A circuit board is soldered directly onto the end of a small steel motor can, and something must keep its copper off the metal. Positions are from the motor's axis.

- Motor end: 10 mm across x, flattened to 8 mm across y, with 1.0 mm corner radii.
- A boss 3.0 mm across stands out in the middle.
- Two terminals, 0.2 x 0.6 mm, stand out at x ±3.1 mm.
- The gap between can and board is 0.2 mm, and the part should also set it.
- It must stay in place while the board is fitted and soldered.
- The motor gets warm; supply is 6 V.
- 100,000 a year.

Polyester film 0.2 mm thick, its adhesive included, fills the gap exactly and insulates far beyond 6 V. The adhesive keeps it put while the board goes on. It is die cut.

The outline follows the motor's end. One slot, 3.2 mm wide, clears the boss by 0.1 mm a side and both terminals too, so there are no separate small holes to line up. The slot starts at x -3.5 mm, 0.3 mm beyond the first terminal, and runs out through the opposite edge. What remains is a horseshoe with two legs 2.4 mm wide, joined by a 1.5 mm bridge, and it supports the board on both sides of the terminals.

The price is that the can stays bare along the whole slot. There only the 0.2 mm air gap insulates, so the board should carry no copper over it on the side that faces the motor, be it signal, supply or ground. The terminals' own pads belong on the board's far side, round unplated holes, so that solder does not run through and bridge to the can.

CAD program (build123d, mm):

```python
"""Motor insulator. A horseshoe of film on the motor's end, round its boss and its two terminals."""

from build123d import *

WALL = 1.0
MOTOR_D = 10.0
MOTOR_FLATS = 8.0
MOTOR_CORNER_R = 1.0
TERMINAL_X = 3.1
TERMINAL_HOLE = 0.8
INSULATOR_T = 0.2  # between the motor's end and the board
BOARD_BOSS_HOLE = 3.2


def motor_plan(play=0.0, corner=MOTOR_CORNER_R):
    """The motor's flat can, its flats across y."""
    with BuildSketch() as plan:
        Circle(MOTOR_D / 2 + play)
        Rectangle(2 * MOTOR_D, MOTOR_FLATS + 2 * play, mode=Mode.INTERSECT)
        fillet([v for v in plan.vertices() if abs(v.Y) > 1], corner)
    return plan.sketch


with BuildPart() as film:
    with BuildSketch():
        add(motor_plan())
        with Locations((-TERMINAL_X - TERMINAL_HOLE / 2, 0)):
            RectangleRounded(MOTOR_D, BOARD_BOSS_HOLE, WALL, align=(Align.MIN, Align.CENTER), mode=Mode.SUBTRACT)
    extrude(amount=INSULATOR_T)

result = film.part
```
